We need the pinion on the motor that turns a cutting robot about its base. All distances run from the motor's mounting face.

The motor shaft is 28 mm in diameter and 50 long, with an M8 thread in its end. Its 8 mm key lies from 6 to 38 and stands 3 proud. The pinion drives an 88-tooth wheel of module 2 at 112 mm centres, whose teeth lie from 73 to 95. The mesh needs 0.12 mm of backlash, half of it from the pinion.

The motor gives 14 N m, 42 N m at peak, in both directions, at up to 4,500 rpm. The gears run in oil. The pinion goes in with the motor through a 62 mm hole that is 98 deep. We build 300 robots a year, with one pinion each.

At 112 mm centres, 88 teeth of module 2 leave 24 for the pinion. Its tip is 52 mm, which passes the 62 mm hole. The teeth run from 71 to 96, so they overlap the wheel at both ends.

Peak tooth force is 42 / 0.024 = 1,750 N, or roughly 120 MPa at the root over the wheel's 22 mm. The many reversals ask for hard flanks, so I take 16MnCr5, turned, hobbed, case-hardened and ground.

A 42 mm hub reaches back over the shaft. Its 28 mm bore ends at the shaft's tip, and a broach cannot pass through a stepped bore. The keyway is therefore an 8 mm slot milled through one side of the hub and open toward the motor. Key pressure at peak is about 40 MPa.

An M8 screw through a 9 mm hole pulls the pinion against the shaft's end. Its head sinks into a 15 mm counterbore, so nothing stands beyond the teeth.

The model, in FreeCAD:

```python
"""Waist pinion."""

import math
import FreeCAD as App
import Part
from FreeCAD import Vector

WAIST_BACKLASH = 0.06
ORIGIN = Vector(0, 0, 0)
AXIS = Vector(0, 0, 1)


def turned(profile):
    """Revolves (diameter, z)."""
    points = [Vector(d / 2, 0, z) for d, z in profile]
    return Part.Face(Part.makePolygon(points + points[:1])).revolve(ORIGIN, AXIS, 360)


PRESSURE_ANGLE = math.radians(20)


def tip(module, teeth):
    return module * (teeth + 2)


def gap_flank(module, teeth, backlash):
    """(radius, angle from the gap's middle) from the root to just past the tip."""
    pitch = module * teeth / 2
    base, root, top = pitch * math.cos(PRESSURE_ANGLE), pitch - 1.25 * module, pitch + 1.05 * module

    def involute(r):
        a = math.acos(min(1, base / r))
        return math.tan(a) - a

    half = (module * math.pi / 2 + backlash) / (2 * pitch)
    start = max(base, root + 0.2 * module)
    return [(r, half + involute(r) - involute(pitch)) for r in (root, start, 0.55 * start + 0.45 * top, top)]


def gap_outline(flank, module, z):
    left = [Vector(r * math.cos(a), r * math.sin(a), z) for r, a in flank]
    right = [Vector(p.x, -p.y, z) for p in left]
    beyond = Vector(flank[-1][0] + module / 2, 0, z)
    return Part.Wire([
        Part.makeLine(right[0], left[0]),
        Part.makeLine(left[0], left[1]),
        Part.Arc(left[1], left[2], left[3]).toShape(),
        Part.makeLine(left[3], beyond),
        Part.makeLine(beyond, right[3]),
        Part.Arc(right[3], right[2], right[1]).toShape(),
        Part.makeLine(right[1], right[0]),
    ])


def spur_teeth(blank, module, teeth, backlash, z0, z1):
    gap = gap_outline(gap_flank(module, teeth, backlash), module, z0)
    tool = Part.Face(gap).extrude(Vector(0, 0, z1 - z0))
    return blank.cut([tool.rotated(ORIGIN, AXIS, k * 360 / teeth) for k in range(teeth)])


# Motor shaft
SHAFT = 28
REACH = 50
KEY_WIDTH, KEY_LENGTH = 8, 32  # round-ended


def key_slot(width, length, depth):
    """Cut through a pinion's hub, open toward the motor."""
    half = width / 2
    end = length + 7
    a, b = Vector(0, -half, 0), Vector(0, half, 0)
    c, d = Vector(0, half, end - half), Vector(0, -half, end - half)
    outline = Part.Wire([
        Part.makeLine(a, b),
        Part.makeLine(b, c),
        Part.Arc(c, Vector(0, 0, end), d).toShape(),
        Part.makeLine(d, a),
    ])
    return Part.Face(outline).extrude(Vector(depth, 0, 0))


MODULE, TEETH = 2, 24
WAIST_PINION_TEETH = (71, 96)
z0, z1 = WAIST_PINION_TEETH
outside = tip(MODULE, TEETH)
edge = 0.5  # chamfer

WAIST_PINION_BLANK = [
    # hub and toothed rim
    (42 - 2 * edge, 5),
    (42, 5 + edge),
    (42, z0),
    (outside - 2 * edge, z0),
    (outside, z0 + edge),
    (outside, z1 - edge),
    (outside - 2 * edge, z1),
    # end screw's counterbore and hole
    (15 + 2 * edge, z1),
    (15, z1 - edge),
    (15, REACH + 37),
    (9 + 2 * edge, REACH + 37),
    (9, REACH + 37 - edge),
    (9, REACH + edge),
    (9 + 2 * edge, REACH),
    # shaft bore
    (SHAFT, REACH),
    (SHAFT, 5 + edge),
    (SHAFT + 2 * edge, 5),
]

pinion = turned(WAIST_PINION_BLANK)
pinion = spur_teeth(pinion, MODULE, TEETH, WAIST_BACKLASH, z0, z1)
pinion = pinion.cut(key_slot(KEY_WIDTH, KEY_LENGTH, 30))

result = pinion.removeSplitter()
Part.show(result)
```
